A robot's forearm is joined to its elbow by a metal clamp that lies in a groove round the arm. The clamp's screws and edges need a cover that people can touch and that keeps dirt out.

- Groove: 12 mm wide, between two shoulders of 94.4 mm diameter.
- Clamp at its bottom: 91.6 mm diameter and 11 mm wide, with two openings for screw heads.
- The cover must come off and go back by hand, without tools, over one of the shoulders.
- It stays put by itself while the arm swings, and bears oil and splashes.
- 7,000 a year.

A closed rubber ring needs no fastener, so nothing can work loose. I cut it from extruded NBR hose, which bears oil and needs no mould.

Its free bore is 90 mm. On the 91.6 mm clamp it is stretched by 1.8 %, enough to hold itself in the groove. To pass the 94.4 mm shoulder it stretches by 4.9 %, which hands can manage.

The width is 11.7 mm, so 0.15 mm stays free at each side and the ring doesn't ride up on the shoulders. The wall is 2.2 mm thick and bridges the screw openings. The groove is only 1.4 mm deep, so the band stands about 0.8 mm proud: a soft edge that fingers can find when the clamp has to be opened.

The part in CadQuery (millimetres):

```python
"""Forearm band."""

import cadquery as cq

skin = 47.2
wide = 12
hose = 90


def ring(inner, outer, z0, z1):
    return cq.Workplane("XY", origin=(0, 0, z0)).circle(outer).circle(inner).extrude(z1 - z0)


result = ring(hose / 2, skin, 0.15 - wide / 2, wide / 2 - 0.15)
```
